A ceiling mount is set to height by sliding a tube inside an outer column and locking it with one screw; this piece sits under the screw's head and does the gripping. The column is 28.4 mm wide, of 1.2 mm painted sheet, and open along its front by a 12 mm gap, which leaves a flat lip on each side. The tube lies directly behind the lips and has an M5 thread on the gap's centre line. The lock must hold 100 N downward on the friction of paint, with the screw tightened to about 2 N·m. When loosened, the piece travels 200 mm with the tube and must stay square to the column. Quantity: 50,000 a year.

Tightened to 2 N·m, an M5 screw pulls about 2 / (0.2 × 0.005) = 2,000 N. The lips are pinched on both faces, so at a friction of 0.15 they hold 2 × 0.15 × 2,000 = 600 N against the 100 N needed.

That pull bends the clip's back across the 12 mm gap: 2,000 × 12 / 4 = 6,000 N·mm. The back is 27 mm high with a 5.5 mm hole, so at 2.5 mm thick the stress is 6,000 / (21.5 × 2.5² / 6) = 268 MPa. S355 steel carries it. In 2 mm sheet the stress would be 419 MPa, above its yield.

Four claws, 5 mm high, reach 6 mm round the column's sides with 0.2 mm of play each side. Being at the top and bottom of the clip, they keep it from turning with the screw. The clip is stamped, bent to a 2 mm inside radius and powder coated.

The model, in FreeCAD:

```python
"""Clamp clip. Its back lies on the outer column's lips; four claws keep it square."""

import FreeCAD as App
import Part
from FreeCAD import Vector

wide_r = 2
sheet_fit = 0.2
clip_t = 2.5
outer_w = 28.4
clip_h = 27
claw_w = 5
m5_hole = 5.5


def u_block(width, floor, tip, r):
    """Block from floor to tip, with its two floor corners rounded."""
    block = Part.makeBox(width, tip - floor, clip_h, Vector(-width / 2, floor, -clip_h / 2))
    corners = [
        e
        for e in block.Edges
        if abs(e.Vertexes[0].Z - e.Vertexes[1].Z) > 1e-6 and abs(e.CenterOfMass.y - floor) < 1e-6
    ]
    return block.makeFillet(r, corners)


inner_w = outer_w + 2 * sheet_fit
clip = u_block(inner_w + 2 * clip_t, -clip_t, 6, wide_r + clip_t).cut(u_block(inner_w, 0, 6, wide_r))

windows = []
window_h = clip_h - 2 * claw_w
for s in (-1, 1):
    window = Part.makeBox(20, 20, window_h, Vector(s * (outer_w / 2 + 6) - 10, -10, -window_h / 2))
    corners = [e for e in window.Edges if abs(e.Vertexes[0].Y - e.Vertexes[1].Y) > 1e-6]
    windows.append(window.makeFillet(2, corners))
screw_hole = Part.makeCylinder(m5_hole / 2, clip_t, Vector(0, 0, 0), Vector(0, -1, 0))

result = clip.cut(windows).cut(screw_hole)
Part.show(result)
```
